- Keeps a felt filter bag from being sucked against the underside of a pool robot's motor box, where it would block the flow.
- Datum: the box's floor, z = 0, centred, with z down. The floor is 86 x 272 mm, and the box widens upward by 1 degree a side. Thin ribs stand on its walls from z -8 upward; at z -24 they reach 45.8 mm from the middle on the long sides and 138.8 mm at the ends.
- Four feet on the floor, at x ±22, y ±90, end at z 13.8, with cored holes for 3.5 mm screws.
- The bag's upper face hangs at z 20, flat for 72 mm either side of the middle, and rises beyond that.
- Up to 17.5 m³/h passes on its way to a pump duct of 5,000 mm². A clogged bag presses with up to 0.07 bar.
- Always wet; chlorine or salt.
- 8,000 a year.

The guard has to be a smooth surface that the felt can lean on and water can pass. I make it a shallow tray in PP, which is cheap and unaffected by pool water. Its wall is 2.2 mm.

The floor rests on the four feet, so its lower face is at z 16, 4 mm above the slack bag. The flanks slope outward and then run up beside the box, 40 mm in all. They stiffen the tray lengthwise and keep the felt off the box's lower edges, with room for water between.

The grid has openings of 7.5 x 8.5 mm at 11 x 12 mm pitch, and a row of slots in each sloping flank. They add up to about 10,000 mm², twice the duct. The narrowest place comes after them: the gap between flanks and box, 4.7 mm at the sides and 2.7 mm at the ends, is about 3,100 mm². The whole 17.5 m³/h would pass it at 1.6 m/s and lose about 0.02 bar, but most of the water leaves the bag where it rises beside the guard. A quarter of the flow loses about 0.001 bar, so the guard costs little pressure. Openings are left out round the feet, where the screws need solid floor. All openings run along the draw, so core and cavity meet in them and no slides are needed.

Every cross bar between the openings has a rib on its upper side, 11 mm tall, from flank to flank. It tapers from 1.7 mm to 1.5 mm, to leave the core. Without ribs the floor is too weak for a clogged bag: at 0.07 bar each cross bar, 3.5 x 2.2 mm, carries 0.084 N/mm over 76 mm, which makes 21 MPa and a sag of about 9 mm, and the bars at the feet are loaded harder still, while PP yields at about 30 MPa and creeps well below that. With its rib, a bar away from the feet sees about 1 MPa and sags less than 0.1 mm. The feet take the whole push, about 200 N, or 50 N each. It reaches a foot from the flank, some 20 mm away, through the two ribs beside it: 25 N x 20 mm makes about 9 MPa in each. The ribs leave 2.8 mm to the box, and run the way the water goes, out to the flanks.

The part in FreeCAD (millimetres):

```python
"""Motor guard. Keeps the bag off the motor box and lets the water by.

Here z runs up, and the box's floor is at z = 88.
"""

import math
import FreeCAD as App
import Part
from FreeCAD import Vector

FOOT = (22, 90)
GUARD_Z = 72
GUARD_TOP = 112
CLEAR = {2.9: 3.2, 3.5: 3.9, 4.2: 4.6}
BOTH = (1, -1)


def four(x, y):
    return [(i * x, j * y) for i in BOTH for j in BOTH]


def rounded(x, y, r, z):
    """A closed outline through corners (+-x, +-y) of radius r, counter-clockwise."""
    ends = []
    for k, (i, j) in enumerate([(1, -1), (1, 1), (-1, 1), (-1, -1)]):
        middle = Vector(i * (x - r), j * (y - r), z)
        angles = [math.radians(90 * k + a) for a in (-90, -45, 0)]
        ends.append([middle + Vector(r * math.cos(a), r * math.sin(a), 0) for a in angles])
    edges = []
    for (a, b, c), following in zip(ends, ends[1:] + ends[:1]):
        edges += [Part.Arc(a, b, c).toShape(), Part.LineSegment(c, following[0]).toShape()]
    return Part.Wire(edges)


def guard_body(inset=0):
    rows = [(GUARD_Z + inset, 38 - inset / 2, 129 - inset / 2, 4),
            (GUARD_Z + 12 + inset / 2, 50 - inset, 141 - inset, 12),
            (GUARD_TOP + inset, 51 - inset, 142 - inset, 13)]
    return Part.makeLoft([rounded(x, y, r, z) for z, x, y, r in rows], True, True)


def window(x, y, width, height):
    return Part.makeBox(width, height, 16, Vector(x - width / 2, y - height / 2, GUARD_Z - 1))


guard = guard_body().cut(guard_body(2.2))

# a rib on every cross bar, its ends sunk in the flanks
rib = Part.makeLoft([Part.makePolygon([Vector(x, -t, z), Vector(x, t, z), Vector(-x, t, z), Vector(-x, -t, z), Vector(x, -t, z)])
                     for z, x, t in ((GUARD_Z + 1.2, 37.5, 0.85), (GUARD_Z + 13.2, 49.5, 0.75))], True, True)
guard = guard.multiFuse([rib.translated(Vector(0, 12 * j, 0)) for j in range(-9, 10)]).removeSplitter()

holes = [window(11 * i, 12 * j + 6, 7.5, 8.5) for i in range(-3, 4) for j in range(-10, 10)
         if math.hypot(abs(11 * i) - FOOT[0], abs(12 * j + 6) - FOOT[1]) > 5]
holes += [window(side * 44, 12 * j + 6, 5, 8.5) for side in BOTH for j in range(-10, 10)]
holes += [Part.makeCylinder(CLEAR[3.5] / 2, 16, Vector(x, y, GUARD_Z - 1)) for x, y in four(*FOOT)]
guard = guard.cut(holes).removeSplitter()

result = guard
Part.show(result)
```
